- A 195 kg battery stands on rollers in a forklift's bay and could roll out at either side. This part blocks one end.
- Datum: the bay's front wall. The battery's long face stands 28 mm from it.
- The part sits just past the battery's end, with about 0.5 mm of play.
- In the wall are two M8 weld nuts, one 26 mm above the other, 13 mm outward of the battery's end. Wall and nut are 11.5 mm thick together.
- Load: half the battery's weight in a turn, 1 kN outward.
- One person removes it through the side opening with a hand key. There are 65 mm between the battery's end and the outside of the truck.
- Needed: 200 a year.

The stop has to reach over the 28 mm gap and still catch the battery. A solid block 58 mm long overlaps the end by 30 mm and needs no welding or bending. It is sawn from S235 flat bar, 25 x 50 mm in section, drilled in a jig and blackened.

Two 9 mm holes run through its length, so the screw heads face along the bay, where a key reaches them from the side opening. M8 x 70 screws leave 12 mm for wall and nut.

Held at one corner only, the battery turns a little in its play and pushes on the block's free end, 58 mm from the wall. Tipping about the block's edge, 12.5 mm from the screws, it pulls 1 kN x 58 / 12.5 = 4.6 kN, or 2.3 kN per screw, which an M8 holds easily.

The model, in build123d:

```python
"""Battery stop."""

from typing import NamedTuple
from build123d import *

X = Vector(1, 0, 0)
SIDES = (-1, 1)
BATTERY_STOP = (58, 25, 50)
FREE = {3: 3.4, 4: 4.5, 5: 5.5, 6: 6.6, 8: 9, 10: 11, 12: 13.5, 16: 17.5}
SUNK_HEAD = 2.24  # ISO 10642: head over thread diameter
DRILL_POINT = 0.3  # 118 degrees: length of the point over the diameter


class Drilling(NamedTuple):
    """A hole from a point on the surface: full diameter d to depth, a thread to tap_depth (fine: its pitch), a countersink of diameter sink."""
    at: Vector
    along: Vector
    d: float
    depth: float
    tap: float = 0
    tap_depth: float = 0
    sink: float = 0
    reamed: bool = False
    fine: float = 0


def clear(at, along, thread, wall, sunk=False):
    """A clearance hole through a wall."""
    return Drilling(Vector(at), along, FREE[thread], wall + 1, sink=SUNK_HEAD * thread if sunk else 0)


def hole_form(hole):
    mouth = [(0, -1), (hole.sink, -1), (hole.sink, 0), (hole.d, (hole.sink - hole.d) / 2)] if hole.sink else [(0, -1), (hole.tap or hole.d, -1)]
    thread = [(hole.tap, hole.tap_depth), (hole.d, hole.tap_depth)] if hole.tap else []
    profile = [*mouth, *thread, (hole.d, hole.depth), (0, hole.depth + DRILL_POINT * hole.d)]
    return Plane(hole.at, z_dir=hole.along) * Solid.revolve(Face(Wire.make_polygon([(d / 2, 0, z) for d, z in profile])), 360, Axis.Z)


def drill(holes):
    add([hole_form(hole) for hole in holes], mode=Mode.SUBTRACT)


STOP_SCREW_PITCH = 26
STOP_HOLES = [clear((BATTERY_STOP[0], 0, k * STOP_SCREW_PITCH / 2), -X, 8, BATTERY_STOP[0]) for k in SIDES]

with BuildPart() as part:
    Box(*BATTERY_STOP, align=(Align.MIN, Align.CENTER, Align.CENTER))
    drill(STOP_HOLES)

result = part.part
```
